- Draws the tapered plug of a laboratory glass tap into its barrel, which seals the tap, and is tightened a little as the plug wears.
- Datum: the face where it meets an O-ring, on the plug's axis. The O-ring is 6 mm inside and 10 mm outside.
- The plug's stud stands 9.4 mm beyond that face. It is soft PTFE with an M6 x 1 thread, and a flat 2.2 mm from the axis cuts away about a quarter of the thread.
- Set by gloved fingers, without a tool. The nearest obstacle is a glass spout, 21 mm from the axis.
- Splashes of hexane, acetone and ethanol.
- 1,800 a year.

The weak partner is the stud: PTFE creeps, and its flat takes a quarter of each turn of thread. The nut is therefore 9 mm high and uses nearly all of the stud, which spreads the pull over nine turns.

PP stands splashes of the solvents. At 1,800 a year the nut is injection moulded, with its M6 x 1 thread formed by a core that unscrews.

It is 14 mm across at the O-ring, so its flat face covers the whole ring, and 14 mm remain between nut and spout for a finger. Fourteen flutes, just under 0.5 mm deep, give a wet glove some grip. They begin 2 mm above the face, which leaves a plain band there, and run out at the far end.

The outside narrows to 13.6 mm and the flutes widen by 1° toward the same end, so the nut draws straight out of the mould. The far edge is rounded by 1 mm for the fingers.

The model, in build123d:

```python
"""Tap nut."""

from math import acos, hypot, radians, sin, tan
from build123d import *

NUT_D = 14
NUT_H = 9
UP = (Align.CENTER, Align.CENTER, Align.MIN)


def rounded(points):
    """Turns each corner (u, v, radius) into a line and an arc (u, v, u on the way, v on the way)."""
    out = []
    for i, p in enumerate(points):
        if len(p) != 3:
            out.append(p)
            continue
        at = Vector(p[:2])
        a, b = ((Vector(points[k % len(points)][:2]) - at).normalized() for k in (i - 1, i + 1))
        half = acos(a.dot(b)) / 2
        start, end, mid = at + a * (p[2] / tan(half)), at + b * (p[2] / tan(half)), at + (a + b).normalized() * (p[2] / sin(half) - p[2])
        out += [(start.X, start.Y), (end.X, end.Y, mid.X, mid.Y)]
    return out


def outline(points, plane=Plane.XZ):
    """The face inside a closed row of points, corners and arcs."""
    points = rounded(points)
    edges = [Edge.make_three_point_arc(a[:2], b[2:], b[:2]) if len(b) == 4 else Edge.make_line(a[:2], b)
             for a, b in zip(points, points[1:] + points[:1]) if hypot(a[0] - b[0], a[1] - b[1]) > 1e-6]
    return plane * Face(Wire(edges))


def turned(profile, mode=Mode.ADD):
    """Revolves a profile of (r, z), closed along the axis."""
    return revolve(outline([(0, profile[0][1]), *profile, (0, profile[-1][1])]), Axis.Z, mode=mode)


def flutes(d, height, count):
    with PolarLocations(d / 2 + 0.3, count):
        Cone(0.8, 0.8 + height * tan(radians(1)), height, align=UP, mode=Mode.SUBTRACT)


with BuildPart() as part:
    turned([(NUT_D / 2, 0), (NUT_D / 2 - 0.2, NUT_H, 1), (3, NUT_H)])
    Hole(3)
    with Locations((0, 0, 2)):
        flutes(NUT_D, NUT_H - 2, 14)

result = part.part
```
